Clear cover over a tilting camera on the nose of a rescue drone; 500 a year. Datum: nose face z = 0, z ahead, x across, y up. Sizes in mm.

- The camera tilts about an axis along x at z 23, from 30° up to 90° down. Its lens is 14 across with its front 19 from the axis, so its rim swings at 20.2. The picture must stay undistorted at every angle.
- Fixed parts inside reach from x -28.4 to 27.5 and 16 to each side in y; their foot is 56 x 48.
- A 3 thick sponge gasket seals to the nose and should end up about 2.1 thick, whatever the screws' torque.
- M3 nuts at 78 x 46, flanges 0.8 proud.
- An outer frame clamps the edge. Its opening is 65.6 x 57.4 and its skirt is 92.6 x 62.6 inside.
- Knocks, salt water and sun; IP67.

An undistorted picture decides the shape: the hood is an arch round about the tilt axis, 28 mm in radius with a 1.8 mm wall. The lens looks through it at a right angle, within a degree, from 30° up to straight down, with 7 mm between them at the lens's middle and 6 mm at its rim.

Polycarbonate is clear and takes knocks. The plain grade yellows in the sun, so the hood needs a clear UV-stabilised one. It's injection moulded in a polished tool, because printing wouldn't give optical faces. The walls have 1° of draft.

The arch is 65 mm wide, which fits the frame's opening and clears the parts inside. A flange of 91 x 62 mm carries the seal. Under it, a stop at each screw reaches down to the nut's flange and holds the gasket at 2.1 mm, so the screws can be tight without crushing the sponge.

The gate is at one end of the flange. Its stub stands in the 0.8 mm gap to the frame's skirt, out of the camera's view.

CAD program (CadQuery, mm):

```python
"""Camera hood."""

import math
import cadquery as cq

ROOT = 0.5  # fillet in the inside corners of the mouldings
NUT_FLANGE = 0.8
CLEAR = {2: 2.4, 3: 3.4, 4: 4.5}
FRAME_W = 96
FRAME_H = 66
POD_SCREW_PITCH = (78, 46)
POD_GASKET_SET = 2.1
POD_FLANGE = (91, 62, 5)  # the hood's gate is at one end, with 0.8 of room to the frame's skirt for its vestige
HOOD_HALF, HOOD_R, HOOD_WALL, HOOD_DRAFT = 32.5, 28, 1.8, 1
TILT_Z = 23


def arch(radius, foot, x0, x1, draft=0):
    """A block from x0 to x1 that is round about the tilt axis and stands on z = foot."""
    a = math.radians(draft)
    top, base = (radius * math.cos(a), TILT_Z + radius * math.sin(a)), radius / math.cos(a) + (TILT_Z - foot) * math.tan(a)
    return (
        cq.Workplane("YZ", origin=(x0, 0, 0))
        .moveTo(*top)
        .threePointArc((0, TILT_Z + radius), (-top[0], top[1]))
        .lineTo(-base, foot)
        .lineTo(base, foot)
        .close()
        .extrude(x1 - x0)
    )


def hood_body(inset, foot):
    ends = (
        cq.Workplane("XY")
        .rect(2 * (HOOD_HALF - inset), 2 * FRAME_H)
        .extrude(3 * TILT_Z, taper=HOOD_DRAFT)
    )
    return (
        arch(HOOD_R - inset, foot, -FRAME_W / 2, FRAME_W / 2, HOOD_DRAFT)
        .intersect(ends)
        .faces("<X or >X")
        .edges("not <Z")
        .fillet(2.5 - inset)
    )


width, height, corner = POD_FLANGE
flange_top = POD_GASKET_SET + HOOD_WALL

hood = (
    cq.Workplane("XY", origin=(0, 0, POD_GASKET_SET))
    .rect(width, height)
    .extrude(HOOD_WALL)
    .edges("|Z")
    .fillet(corner)
    .union(hood_body(0, POD_GASKET_SET + 0.5))
)

# the corner where the hood stands on its flange
hood = (
    hood.edges(
        cq.selectors.BoxSelector(
            (-HOOD_HALF - 1, -HOOD_R - 1, flange_top - 0.1),
            (HOOD_HALF + 1, HOOD_R + 1, flange_top + 0.1),
            boundingbox=True,
        )
    )
    .fillet(ROOT)
    .cut(hood_body(HOOD_WALL, 0))
)

screws = cq.Workplane("XY", origin=(0, 0, NUT_FLANGE)).rarray(*POD_SCREW_PITCH, 2, 2)
hood = hood.union(screws.circle(3.4).extrude(POD_GASKET_SET))  # stops that set the gasket's squeeze

screws = cq.Workplane("XY", origin=(0, 0, NUT_FLANGE)).rarray(*POD_SCREW_PITCH, 2, 2)
hood = hood.cut(screws.circle(CLEAR[3] / 2).extrude(10))

result = hood
```
